This is the metal lid of a copper jewelry chest. All positions are from the hinge pin's axis.

- Body: 100 mm wide; back wall 2.5 mm and front wall 72.5 mm forward; rim 9.9 mm up.
- A 1.5 mm felt lining is glued inside and rests on the rim. The lid must hang over the walls to keep dust off.
- Hinge leaf: 30 mm wide, lying on the lid's rear face 1.3 mm behind the axis and on its top at 12.2 mm up. Its two 2.5 mm rivets are 5.5 mm forward, 9 mm each side of the middle. The hinge's knuckles fill a 2.5 mm radius about the axis.
- Latch plate: seated 76.2 mm forward, on two 2.5 mm rivets 9 mm each side of the middle, 6.95 mm up.
- Loads: 20 N upward through the latch when shut; 5 N backward at the front edge when open.
- Carton width: 120 mm. Quantity: 3,000 a year.

A folded lid would need four joined corners, so this one is drawn in one stroke from a laser-cut blank of soft 0.8 mm copper. It is then trimmed, notched and pierced. Holes come after drawing, which would pull them out of place.

It is 106 x 77.5 x 10 mm. Corners of 5 mm and a top edge of 3.5 mm let the sheet flow over the tool. The skirt reaches 7.7 mm below the rim. With the felt in, it clears the ends by 0.7 mm and the front by 1.4 mm; the front needs more because the skirt swings inward as it rises.

The knuckles reach 0.3 mm above the skirt's lower edge, so a notch 33 mm long and 1 mm high makes room at the rear. Rivet holes are 2.7 mm. A line 0.4 mm wide and 0.2 mm deep is sawn round the skirt as decoration.

The model, in CadQuery:

```python
"""Lid. The origin is the middle of its open lower edge, with +x to the rear and z up.

The hinge pin's axis lies at x = 37.45, z = -2.2. PIN_X, LID_X and LID_RIVET_X are from the chest's middle.
"""

import cadquery as cq

BODY_W = 70
SHEET = 0.8
RELIEF_L = 30
LINE_DEPTH = 0.2
RIVET_D = 2.5
HOLE_PLAY = 0.2
HOLE_D = RIVET_D + HOLE_PLAY
HINGE_L = RELIEF_L
BORE_R = 1.3
BODY_LEAF_T = 1.2
LID_RIVET_X = 32
LID_W, LID_L, LID_H, LID_CORNER_R, LID_EDGE_R = 77.5, 106, 10, 5, 3.5
LID_LINE_Z, LID_LINE_W = 5.5, 0.4
NOTCH_L, NOTCH_H, NOTCH_R = HINGE_L + 3, 1, 0.5
PIN_X = BODY_W / 2 + BODY_LEAF_T + BORE_R
LID_X = PIN_X + BORE_R - LID_W / 2
PLATE_H = 9.5
PLATE_PITCH = 18


def rivet_pair(height):
    """Where the two rivets of a latch plate or hinge leaf enter a face."""
    return [(side * PLATE_PITCH / 2, height) for side in (-1, 1)]


def lid_form(inset):
    """The lid's solid shape, less inset all round."""
    return (
        cq.Workplane("XY")
        .box(LID_W - 2 * inset, LID_L - 2 * inset, LID_H - inset, centered=(True, True, False))
        .edges("|Z").fillet(LID_CORNER_R - inset)
        .faces(">Z").edges().fillet(LID_EDGE_R - inset)
    )


def lid_line():
    """The ring cut away for the line round the skirt."""
    level = cq.Workplane("XY", origin=(0, 0, LID_LINE_Z))
    core = (
        level.box(LID_W - 2 * LINE_DEPTH, LID_L - 2 * LINE_DEPTH, LID_LINE_W)
        .edges("|Z").fillet(LID_CORNER_R - LINE_DEPTH)
    )
    return level.box(LID_W, LID_L, LID_LINE_W).cut(core)


def lid_rivets():
    """Holes for the catch rivets in the front skirt, and the hinge rivets in the top."""
    skirt = cq.Workplane("YZ", origin=(-LID_W / 2, 0, 0))
    top = cq.Workplane(cq.Plane((0, 0, LID_H), (0, -1, 0), (0, 0, 1)))
    catch = skirt.pushPoints(rivet_pair(PLATE_H / 2)).circle(HOLE_D / 2).extrude(SHEET)
    hinge = top.pushPoints(rivet_pair(LID_RIVET_X - LID_X)).circle(HOLE_D / 2).extrude(-SHEET)
    return catch.union(hinge)


def knuckle_notch():
    """Room for the knuckles above the lid's rear rim"""
    return (
        cq.Workplane("YZ")
        .center(0, NOTCH_H - LID_H / 2)
        .rect(NOTCH_L, LID_H)
        .extrude(LID_W)
        .edges("|X").fillet(NOTCH_R)
    )


result = (
    lid_form(0)  # its top is plain
    .cut(lid_form(SHEET))
    .cut(lid_line())
    .cut(lid_rivets())
    .cut(knuckle_notch())
)
```
